This is one outer wall of a folding boom's box section, which also has two inner ribs. From the root pivot, x toward the tip and y toward the back, hubs of 178 mm sit at x 0 and 1,650. Pins with 104 mm heads must pass at (255, −55), (270, 225) and (1,550, 275). The box closes at y 80 and 354, and the next section's back begins at x 1,775. Camera brackets take M12 at x 200 and 340, y 225, and at x 1,180 and 1,320, y 272.5; hose clips take M8 at (620, 165) and (840, 165); one wall of each pair takes a 60 mm grommet at (880, 280). When the root joint bends back 25°, the neighbour's back plate swings in to (189, 298) and its cross wall to (−8, 158). This wall's share of the bending is 21 kNm. Outdoor use, four a year.

Nearly everything here is a hole or an edge in one plane, so the wall is a single plate, laser-cut from 12.7 mm S355 and then tapped. Between belly and back it is 274 mm deep: 21 kNm over 12.7 × 274² / 6 = 159,000 mm³ is 132 MPa. Across the 60 mm hole, which lies off the middle, 114,000 mm³ are left, and the same moment gives 184 MPa, about half the steel's yield of 355 MPa. The thickness also gives an M12 thread one diameter of depth.

Round both hubs the outline is a 115 mm radius, and it dips round the pin at (255, −55). The three pin windows are 112 mm, so that heads of 104 mm pass and the pins can be fitted from outside.

The root's upper corner is shaped by the joint's backward bend. A slot that reaches x 205 takes the neighbour's back plate with 16 mm to spare at its end, 13 mm above and 10 mm below, and the edge above the pivot is hollowed to clear the cross wall.

A loaded wall cracks from sharp inside corners, so four are rounded to a 10 mm radius: (520, 80) and (1,490, 80) on the belly edge, and (205, 275) and (205, 305) in the slot. The two in the slot stay 14 mm clear of the neighbour's back plate.

CAD program (build123d, mm):

```python
"""Section 3 side."""

import cmath
import math
from collections import namedtuple
from build123d import *

T13 = 12.7
SLEEVE_GAP = 0.3  # a welded boss in its cut hole, on the diameter
SIDES = (1, -1)
BELLY = 80
SEAM = 120
LAP_BACK = 354
INNER_RADIUS = 10  # of the edge's inside corners, from which a loaded wall would crack if they were sharp
LAP_SLOT = [(100, 354), (205, 305, INNER_RADIUS), (205, 275, INNER_RADIUS), (110, 300)]
LENGTH_2 = 1580
LENGTH_3 = 1650
TOE_3 = 0.85
EAR = 115
LUG_EAR = 90
PIN_WINDOW = 112
HOSE_HOLES = {2: (450, 280, 60), 3: (880, 280, 60)}
Linkage = namedtuple("Linkage", "guide_pin thrust_pin guide thrust foot")
ELBOW_LINKS = Linkage((-360, 740), (650, 260), 1150, 1150, (-3850, 500))
KNUCKLE_LINKS = Linkage((-180, 260), (255, -55), 580, 450, (-1772, 235))
FORK_LINKS = Linkage((-100, 275), (205, 30), 455, 365, (-1380, 225))
Pivot = namedtuple("Pivot", "pin bearing width race ball neck seat hub")
SMALL = Pivot(80, 120, 55, 45, 105, 110, 118, 177.8)
ARM_AT = (270, 225)
STRUT_AT = (1250, 272.5)
CLEVIS_BOLTS = 140
HOSE_CLIPS = [(620, 165), (840, 165)]
Ear = namedtuple("Ear", "x y r")


def xy(point):
    return point.real, point.imag


def sized(diameter, points):
    return [(*point, diameter) for point in points]


def outline(*corners):
    """An anticlockwise outline through sharp corners (x, y), rounded corners (x, y, radius), and round an Ear's centre."""
    centres = [complex(*c[:2]) for c in corners]
    radii = [c.r if isinstance(c, Ear) else 0 for c in corners]
    normals = []
    for k, centre in enumerate(centres):
        run = centres[k] - centres[k - 1]
        lean = (radii[k - 1] - radii[k]) / abs(run)
        normals.append(run / abs(run) * complex(lean, -math.sqrt(1 - lean**2)))
    bends = []
    for corner, centre, radius, before, after in zip(corners, centres, radii, normals, normals[1:] + normals[:1]):
        swing = cmath.phase(after / before)
        if radius:
            swing %= math.tau
        elif len(corner) == 3:
            radius = math.copysign(corner[2], swing)
            centre -= radius * before * cmath.exp(0.5j * swing) / math.cos(swing / 2)
        bends.append([xy(centre + radius * before * cmath.exp(1j * swing * share)) for share in (0, 0.5, 1)])
    with BuildSketch() as sketch:
        with BuildLine():
            for last, bend in zip(bends[-1:] + bends, bends):
                Line(last[2], bend[0])
                if bend[0] != bend[2]:
                    ThreePointArc(*bend)
        make_face()
    return sketch.sketch


def plate(edge, thickness, holes=(), windows=()):
    """A flat piece about z = 0, with round holes (x, y, diameter) and windows of any shape."""
    with BuildPart() as part:
        with BuildSketch():
            add(edge)
            for window in windows:
                add(window, mode=Mode.SUBTRACT)
            for diameter in sorted({hole[2] for hole in holes}):
                with Locations([hole[:2] for hole in holes if hole[2] == diameter]):
                    Circle(diameter / 2, mode=Mode.SUBTRACT)
        extrude(amount=thickness / 2, both=True)
    return part.part


def shifted(point, origin):
    return point[0] + origin[0], point[1] + origin[1]


def pins_of(section):
    """Where the link pins cross a section: thrust pin, cylinder foot and guide pin."""
    inner, outer, length = {2: (ELBOW_LINKS, KNUCKLE_LINKS, LENGTH_2), 3: (KNUCKLE_LINKS, FORK_LINKS, LENGTH_3)}[section]
    return inner.thrust_pin, shifted(outer.foot, (length, 0)), shifted(outer.guide_pin, (length, 0))


def clevis_bolts():
    return [(x + way * CLEVIS_BOLTS / 2, y) for x, y in (ARM_AT, STRUT_AT) for way in SIDES]


def section_3_root():
    """It is hollowed above the pivot, to clear the neighbour's cross wall."""
    return (5, 158, 60), Ear(0, 0, EAR), Ear(*KNUCKLE_LINKS.thrust_pin, LUG_EAR), (520, BELLY, INNER_RADIUS)


tip = LENGTH_3 / math.cos(math.radians(TOE_3))
edge = outline(*section_3_root(), (tip - 160, BELLY, INNER_RADIUS), Ear(tip, 0, EAR), (tip + SEAM, LAP_BACK), *LAP_SLOT)

result = plate(edge, T13, [*sized(SMALL.hub + SLEEVE_GAP, [(0, 0), (tip, 0)]), *sized(PIN_WINDOW, pins_of(3)), *sized(12, clevis_bolts()), *sized(8, HOSE_CLIPS), HOSE_HOLES[3]])
```
